A flanged bushing sits in the end of a linear motor, and this ring keeps it there yet lets it be changed from outside. From the motor's outer face, a 35 mm disc stands 1.2 mm proud with the bushing's 35 x 1 mm flange on top; M2.5 threads lie 21.25 mm either side of the axis for button-head screws 6 mm long, a 25 mm shaft slides through, and other screw wells begin 30 mm from the axis. At one end a runaway shaft drives a rubbery buffer, 38 mm outside and 24 mm inside, against the ring with about 14 kN; it gets washed down, and we need 2,000 a year.

The ring has to centre itself, clamp a thin flange and take a blow. Glass-filled nylon is tough enough to try, and 2,000 a year pay for a simple mould with a straight pull.

A recess 35.3 mm across and 2.2 mm deep drops over the disc and flange, so it centres the ring and bears on the flange. The 32.6 mm bore covers the flange by 1.2 mm all round and stays well clear of the shaft.

At 3.7 mm thick, 1.5 mm of nylon lies over the flange. The buffer lands between 32.6 and 38 mm, on 299 mm²: 14,000 / 299 = 47 MPa in compression, to be proved by a crash test.

The screws sit in 5 mm wells with 1.2 mm floors, so their heads stay below the struck face. An outside of 54 mm leaves about 3 mm beyond the wells and clears the neighbouring ones.

The part in build123d (millimetres):

```python
"""Retainer ring."""

import math
from build123d import *

DRAFT = 1.0
EDGE_BREAK = 0.3
SEAT_H = 1.2
FLANGE_D = 35
FLANGE_T = 1
RING_D, RING_T, RING_BORE, RING_EDGE_R = 54, 3.7, 32.6, 0.8
RING_SCREW_SPAN, RING_WELL_D = 42.5, 5
RING_FLOOR = 1.2
RING_HOLE_D = 2.9
RING_PLAY = 0.3
UP = (Align.CENTER, Align.CENTER, Align.MIN)
RING_SCREW_PLACES = [(0, y * RING_SCREW_SPAN / 2) for y in (-1, 1)]


def lean(length):
    """What a moulded face gains by its draft."""
    return length * math.tan(math.radians(DRAFT))


def turned(*outline):
    """A half section from (radius, z) corners, to be revolved about z."""
    with BuildSketch(Plane.XZ) as half:
        with BuildLine():
            Polyline(*outline, close=True)
        make_face()
    return half.sketch


def ring_recess():
    """The step that centres the ring on the motor's 35 mm disc and bears on the bushing's flange."""
    deep, seat = SEAT_H + FLANGE_T, (FLANGE_D + RING_PLAY) / 2
    with BuildPart() as recess:
        revolve(turned((0, 0), (seat + EDGE_BREAK, 0), (seat, EDGE_BREAK), (seat, deep), (0, deep)), Axis.Z)
    return recess.part


with BuildPart() as ring:
    Cone(RING_D / 2, RING_D / 2 - lean(RING_T), RING_T, align=UP)
    fillet(ring.edges().group_by(Axis.Z)[-1], RING_EDGE_R)
    Hole(RING_BORE / 2)
    add(ring_recess(), mode=Mode.SUBTRACT)
    with Locations(*[(x, y, RING_T) for x, y in RING_SCREW_PLACES]):
        CounterBoreHole(RING_HOLE_D / 2, RING_WELL_D / 2, RING_T - RING_FLOOR)

result = ring.part
```
